Design the guide in which a motor's carbon brush slides and through which its current flows: 7.5 A lasting, 34 A peak. Distances are outward from the shaft's axis.

- Brush: 10 mm along the shaft, 6.3 across, 18 long. The commutator's surface is at 17 mm.
- A phenolic holder is moulded round the part from 26 to 38 mm; its neck is 19.8 mm across. It must resist the cap's torque, and the mould must know which way the brush lies.
- Outer end at 45 mm: the flat part of a contact, 6 x 12 mm, rests on it, and the contact's two spring ears reach about 8 mm in beside the brush's spring, press on the two walls that face along the shaft, and carry the current. An M16 x 1 cap with about four turns of thread closes over it; a ledge inside the cap, 14.4 mm in bore, comes down to 45.1 mm.
- Lead: a spring fork of 0.8 mm sheet, its pads 10.9 mm apart when free, slides on along the shaft at 23.35 mm.
- Temperature about 135 °C. 4,000 a year.

Brass C360 conducts, turns quickly and broaches cleanly, so one piece can be slide, conductor and thread. The way is broached right through at 10.12 x 6.42 mm, which leaves the brush 0.12 mm of play.

The body is 16 mm across, the size of the thread. Two grooves lock it endways in the phenolic, and a third groove is the thread's relief. Being round, they can't resist the cap's torque, and the part as drawn has nothing else in the phenolic that can: the body must be knurled there before the holder is moulded round it. The inner end stops at 18.5, 1.5 mm off the commutator, so the brush is supported close to where it rubs.

That nose is 14.4 mm across, which still leaves 1.2 mm of wall at the way's corners. Two flats, 11.2 mm apart, clock it in the mould. Two slots 0.9 mm wide, with floors at the same 11.2, take the fork, whose pads are sprung 0.15 mm each. The outer edge has a 1.2 mm chamfer, and the end face stays wide enough for the contact.

The part in CadQuery (millimetres):

```python
"""Brush guide."""

import cadquery as cq

GUIDE_D = 16
GUIDE_NOSE_R = 18.5
GUIDE_END_R = 45
GUIDE_NOSE_D, GUIDE_SHOULDER_R = 14.4, 23.8
GUIDE_AF, GUIDE_FLAT_L, GUIDE_SLOT_W = 11.2, 2, 0.9  # two flats clock the way in the mould; two slots take the lead's fork
GUIDE_CHAMFER = 1.2  # clears the ledge in the cap, so that the cap seats on the end contact alone
GUIDE_GROOVES_R, GUIDE_GROOVE_D, GUIDE_GROOVE_W = (28, 33, 38.2), 14.6, 1.2  # two key the holder, the last is the thread's relief
BRUSH_W = 10
BRUSH_T = 6.3
BRUSH_PLAY = 0.12


def guide_contour():
    """(radius, z) from the nose to the threaded end."""
    nose, body = GUIDE_NOSE_D / 2, GUIDE_D / 2
    return [(nose - 0.4, GUIDE_NOSE_R), (nose, GUIDE_NOSE_R + 0.4), (nose, GUIDE_SHOULDER_R), (body, GUIDE_SHOULDER_R), (body, GUIDE_END_R - GUIDE_CHAMFER), (body - GUIDE_CHAMFER, GUIDE_END_R)]


def guide_blank():
    # drawn plain, but to be knurled where the holder grips it, against the cap's torque
    blank = (
        cq.Workplane("XZ")
        .polyline([(0, GUIDE_NOSE_R), *guide_contour(), (0, GUIDE_END_R)])
        .close()
        .revolve(360, (0, 0, 0), (0, 1, 0))
    )
    for z in GUIDE_GROOVES_R:
        groove = cq.Workplane("XY", origin=(0, 0, z)).circle(GUIDE_D).circle(GUIDE_GROOVE_D / 2).extrude(GUIDE_GROOVE_W)
        blank = blank.cut(groove)
    return blank


def nose_flats(start, length):
    """What is cut from both sides of the guide's nose, square to its way."""
    return (
        cq.Workplane("XY", origin=(0, 0, start))
        .pushPoints([(0, side * (GUIDE_AF + GUIDE_D) / 2) for side in (1, -1)])
        .rect(2 * GUIDE_D, GUIDE_D)
        .extrude(length)
    )


brush_way = cq.Workplane("XY").rect(BRUSH_W + BRUSH_PLAY, BRUSH_T + BRUSH_PLAY).extrude(GUIDE_END_R)

guide = (
    guide_blank()
    .cut(nose_flats(GUIDE_NOSE_R, GUIDE_FLAT_L))
    .cut(nose_flats(GUIDE_SHOULDER_R - GUIDE_SLOT_W, GUIDE_SLOT_W))
    .cut(brush_way)
)

result = guide
```
